- Fixed half of a folding joint in a drone's arm. Datum: the arm's axis at the inner tube's outer end; x outward, y toward the pivot, z up.
- Inner tube: eight-sided aluminium, 36 mm across flats, 1.5 mm wall, ending at x = 0.
- Moving half: turns on an upright M5 bolt at (0, 30). Its eye is 34.8 mm tall and the pin in it 35.5 mm. When open it fills the +y half of the joint, with a barrel of 35 mm diameter on the axis.
- A locking sleeve screws over both halves: 42 x 4 mm thread from x = 13 to 31, then a taper from 39.2 mm diameter at x = 43 to 37.2 at x = 48.
- A swinging clip pivots on an upright M4 bolt at (2, -30), with 22 mm between its ears. Stowed, it lies toward -x; it swings out 145° by way of -y, where its 5 mm plate needs a stop.
- Two 4.8 mm leads and one of 2 mm pass through.
- Load: 82 N upward, 384 mm out.
- Outdoors, pesticide, 0 to 45 °C.
- 6,000 a year.

Tube socket, lugs, half thread and clip boss in one piece, 6,000 times a year, call for a moulding; glass-filled nylon gives the stiffness. The mould parts along the tongue, and side cores form the socket and the pocketed faces.

The tongue is the half ring on the -y side. At the thread root its section modulus is about 1,170 mm³, so 82 N x 368 mm gives 26 MPa even if it carries the whole moment.

The socket takes 58 mm of tube with 0.3 mm of play at its bottom for epoxy, and eight rivet holes on four sides back up the glue. A 27 mm bore passes the leads.

The two lugs are 5.6 mm thick with shallow pockets. Their 5.2 mm holes are drilled together after moulding, so that the pivot stands square.

CAD program (build123d, mm):

```python
"""Hinge root."""

import math
from functools import cache
from build123d import *

DRAFT = 1
CORE_DRAFT = 0.6
M4_PIVOT, M5_PIVOT = 4.2, 5.2
RIVET_HOLE = 3.3
TUBE_AF = 36
GLUE_PLAY = 0.3  # at the bottom of the tube's socket, filled with epoxy
PIVOT_Y = 30
ROOT_AF, ROOT_L, ROOT_END = 43, 58, 3
ROOT_RIVETS, ROOT_SEAT = (-46, -16), 22.5
LUG_IN = 17.8
LUG_OUT = 23.4
BAND_END = 13
LOCK_D = 42
LOCK_PITCH = 4
LOCK_DEPTH = 1.2
LOCK_END = 31
LOCK_FIRST = BAND_END + 2.6
LOCK_ROOT_W = 1.3
CONE = ((43, 19.6), (48, 18.6))
BARREL_R = 17.5
KNUCKLE_END = 74
CLIP_AT = (2, -30)
CLIP_SWING = 145
CLIP_T = 5
CLIP_BOSS = 11
CUT = Mode.SUBTRACT


def slope(angle):
    return math.tan(math.radians(angle))


def turned(point, angle):
    """A point of the plan, turned about the origin."""
    c, s = math.cos(math.radians(angle)), math.sin(math.radians(angle))
    return (point[0] * c - point[1] * s, point[0] * s + point[1] * c)


def outline(points, plane=Plane.XY, radius=0):
    """A closed sketch through the points, with rounded corners if a radius is given."""
    with BuildSketch(plane) as sketch:
        Polygon(*points, align=None)
        if radius:
            fillet(sketch.vertices(), radius)
    return sketch.sketch


def regular(sides, across_flats):
    """Corners of a regular polygon with a flat toward +x."""
    return [turned((across_flats / 2, across_flats / 2 * slope(180 / sides)), 360 / sides * k) for k in range(sides)]


def inset(points, by):
    """An anticlockwise outline with every side moved inward."""
    out = []
    for before, at, after in zip([points[-1], *points], points, [*points[1:], points[0]]):
        a, b = (Vector(at) - Vector(before)).normalized(), (Vector(after) - Vector(at)).normalized()
        shift = Vector(-a.Y - b.Y, a.X + b.X) * (by / (1 + a.dot(b)))
        out.append((at[0] + shift.X, at[1] + shift.Y))
    return out


def faceted(rings):
    """A solid with flat facets between rings of (outline, height)."""
    rows = [[Vector(x, y, z) for x, y in points] for points, z in rings]
    facets = [rows[0], rows[-1]]
    for low, high in zip(rows, rows[1:]):
        for k in range(len(low)):
            a, b, c, d = low[k - 1], low[k], high[k], high[k - 1]
            if abs((b - a).cross(d - a).normalized().dot(c - a)) < 1e-7:
                facets.append([a, b, c, d])
            else:
                facets += [[a, b, c], [a, c, d]] if abs(a.X) > abs(b.X) else [[a, b, d], [b, c, d]]
    return Solid(Shell([Face(Wire.make_polygon(corners)) for corners in facets])).fix()


def drafted(points, z0, z1, draft=CORE_DRAFT):
    """A prism that has the outline at z0 and narrows toward z1."""
    return faceted([(points, z0), (inset(points, abs(z1 - z0) * slope(draft)), z1)])


def rod(start, end, d, draft=0):
    """A round pin of diameter d at its start, narrowing toward its end by the draft."""
    way = Vector(end) - Vector(start)
    plane = Plane(start, z_dir=way)
    if draft:
        return Solid.make_cone(d / 2, d / 2 - way.length * slope(draft), way.length, plane)
    return Solid.make_cylinder(d / 2, way.length, plane)


def block(x0, x1, y0, y1, z0, z1):
    return Solid.make_box(x1 - x0, y1 - y0, z1 - z0, Plane((x0, y0, z0)))


def about_x(profile, mode=Mode.ADD):
    """Revolves a section of (x, radius)."""
    revolve(outline(profile, Plane.XZ), Axis.X, mode=mode)


ALONG_X = Plane.YZ.location  # lays a piece's z along x


def lock_profile(inner, relief=0):
    """Half of the thread and of the taper, which root and knuckle share; the knuckle's taper is relieved, so that the sleeve closes the root's onto it."""
    return [(BAND_END + 0.3, inner), (BAND_END + 0.3, LOCK_D / 2), (LOCK_END, LOCK_D / 2), (LOCK_END + 0.8, CONE[0][1] + 0.1), *[(x, r - relief) for x, r in CONE], (CONE[1][0] + 0.3, inner)]


def thread_turns(root, mouth, wide, z, turns):
    """The groove of the lock's thread about z, turn by turn: so wide at its root radius, and opening to the radius of its mouth."""
    flare = wide / 2 + abs(mouth - root) * slope(30)
    with BuildPart() as groove:
        with BuildLine():
            Helix(LOCK_PITCH, LOCK_PITCH, root, center=(0, 0, z))
        sweep(outline([(mouth, z - flare), (mouth, z + flare), (root, z + wide / 2), (root, z - wide / 2)], Plane.XZ), is_frenet=True)
    return [groove.part.moved(Pos(0, 0, k * LOCK_PITCH)) for k in range(turns)]


@cache
def lock_grooves():
    """The coarse thread of root and knuckle, which shows when the arm is folded."""
    return [turn.moved(ALONG_X) for turn in thread_turns(LOCK_D / 2 - LOCK_DEPTH, LOCK_D / 2 + 0.3, LOCK_ROOT_W, LOCK_FIRST, 5)]


def root_moulding():
    cx, cy = CLIP_AT
    lug = [(-9, 0), (-8.8, -5), (BAND_END - 0.1, -5), (BAND_END, 0), (BAND_END - 0.5, PIVOT_Y + 3), (6, PIVOT_Y + 9), (-7, PIVOT_Y + 9), (-12, PIVOT_Y + 4), (-12.4, 14), (-12.6, 8)]
    stop = [(cx + x, cy + y) for x, y in (turned((reach, CLIP_T / 2), CLIP_SWING - 180) for reach in (4, 10))]
    with BuildPart() as root:
        # The tongue and the band at its root lie on the side away from the pivot
        about_x([(0, BARREL_R), (0, LOCK_D / 2 + 0.4), (BAND_END, LOCK_D / 2 + 0.4), *lock_profile(BARREL_R)[1:]])
        add(block(-1, KNUCKLE_END, 0, LOCK_D, -LOCK_D, LOCK_D), mode=CUT)
        for groove in lock_grooves():
            add(groove, mode=CUT)
        barrel = extrude(outline(regular(8, ROOT_AF), Plane.YZ.offset(-ROOT_L)), ROOT_L + ROOT_END + 1, mode=Mode.PRIVATE)
        for s in (-1, 1):
            barrel = barrel.split(Plane((ROOT_END, 0, 0), z_dir=(1, s * slope(DRAFT), 0)), Keep.BOTTOM)
        add(barrel)
        # Two lugs for the pivot, with a fan of pockets
        for s in (-1, 1):
            plate = extrude(outline(lug, Plane.XY.offset(s * (LUG_IN - 1))), s * (LUG_OUT - LUG_IN + 1), mode=Mode.PRIVATE)
            add(plate.split(Plane((0, PIVOT_Y, s * LUG_IN), z_dir=(0, -slope(CORE_DRAFT), s)), Keep.TOP))
            for angle in (-128, -97, -66):
                pocket = [(x, PIVOT_Y + y) for x, y in (turned(p, angle) for p in ((7.5, -1.1), (15, -3), (15, 3), (7.5, 1.1)))]
                extrude(outline(pocket, Plane.XY.offset(s * LUG_OUT)), -2 * s, mode=CUT)
            add(block(-10.5, 10, 3.5, 13.5, *sorted((s * ROOT_AF / 2, s * LUG_OUT))), mode=CUT)
        # Boss and stop for the clip
        extrude(outline([(cx - 5.65, -15), (cx - 5.5, cy), (cx, cy), *stop, (BAND_END - 0.3, cy - 2), (BAND_END - 0.1, -15)]), CLIP_BOSS, both=True)
        add(rod((cx, cy, -CLIP_BOSS), (cx, cy, CLIP_BOSS), 11))
        hollow = [(cx + x, cy + y) for x, y in ((-2.8, 8.2), (-2.8, 4.9), (3.4, 4.9), (5.2, 1.6), (8, 0), (8, 8.2))]
        add([drafted(hollow, s * CLIP_BOSS, s * 1.4) for s in (-1, 1)], mode=CUT)
        # Rivet seats on four sides, and the round pads between them
        ways = [(0, 1), (0, -1), (1, 0), (-1, 0)]
        add([rod((x, 20 * y, 20 * z), (x, ROOT_SEAT * y, ROOT_SEAT * z), 8) for x in ROOT_RIVETS for y, z in ways])
        add([rod((sum(ROOT_RIVETS) / 2, 0, 20 * s), (sum(ROOT_RIVETS) / 2, 0, 23 * s), 13) for s in (-1, 1)])
        # Socket for the tube, cable way, and the bed of the knuckle
        add(drafted(regular(8, TUBE_AF + GLUE_PLAY), 0, -ROOT_L - 1, -CORE_DRAFT).moved(ALONG_X), mode=CUT)
        add(rod((-1, 0, 0), (ROOT_END + 1, 0, 0), 27), mode=CUT)
        about_x([(ROOT_END - 0.8, 0), (ROOT_END - 0.1, BARREL_R + 0.05), (KNUCKLE_END, BARREL_R + 0.05), (KNUCKLE_END, 0)], CUT)
        add([rod((x, 0, 0), (x, 24 * y, 24 * z), RIVET_HOLE) for x in ROOT_RIVETS for y, z in ways], mode=CUT)
        add([rod((cx, cy, 0), (cx, cy, z), M4_PIVOT, -CORE_DRAFT) for z in (-15, 15)], mode=CUT)
    return root.part


with BuildPart() as root:
    add(root_moulding())
    with Locations((0, PIVOT_Y)):
        Hole(M5_PIVOT / 2)

result = root.part
```
